A wash carriage runs on two overhead rails, and this part is the long middle length of one. Measured from its mid-length, the supports are 3,200 mm away on each side. Short end pieces, which copy whatever section you choose, lie over them and are welded on at 3,000 mm. Two wheels 700 mm apart load the rail with 1.6 kN each. Their treads are 90 mm wide, and a wheel flange runs 45 mm outside the rail's centre line. Midspan sag may reach 30 mm. An inductive switch of 12 mm diameter and 8 mm range passes close under the centre line and must find one home position, 2,230 mm towards the entry. The air is wet and full of detergent. We build 400 a year.

Sag decides the section. An 80 × 120 × 6 mm hollow section has about 4.06 million mm⁴. With both wheels at midspan it sinks 20 mm, plus 4 mm under its own weight. An 80 × 80 × 6 section would sink 64 mm. The stress is only 80 MPa, so plain S235 is enough.

The 80 mm width leaves 5 mm to the wheel flange. The length of 6,000 mm is one stock bar, so the saw only squares the ends. But such a bar may come bowed by 0.15% of its length, which is 9 mm and more than the flange's 5 mm, so it is straightened to 4 mm. The rail is galvanised after its end pieces are welded on, and must still be straight to 4 mm after that.

Home is a 36 mm hole in the lower wall, which leaves 12 mm free of metal all round the switch's face. It lies 770 mm from the end, where bending is well below that at midspan.

CAD program (CadQuery, mm):

```python
"""Rail."""

import cadquery as cq


def box_section(w, h, wall, length):
    """A cold-formed hollow section, centred along y."""
    outer = cq.Workplane("XY").box(w, length, h).edges("|Y").fillet(2 * wall)
    inner = cq.Workplane("XY").box(w - 2 * wall, length, h - 2 * wall).edges("|Y").fillet(wall)
    return outer.cut(inner)


ENTRY_Y = -2970
EXIT_Y = 3430
RAIL_W = 80
RAIL_H = 120
RAIL_WALL = 6
RAIL_L, RAIL_Y = 6000, (EXIT_Y + ENTRY_Y) / 2
HOME_Y, HOME_D = -2000, 36  # the one hole under a rail, which the home switch finds

home_hole = (
    cq.Workplane("XY", origin=(0, HOME_Y - RAIL_Y, -RAIL_H / 2))
    .circle(HOME_D / 2)
    .extrude(RAIL_WALL)
)
rail = box_section(RAIL_W, RAIL_H, RAIL_WALL, RAIL_L).cut(home_hole)

result = rail
```
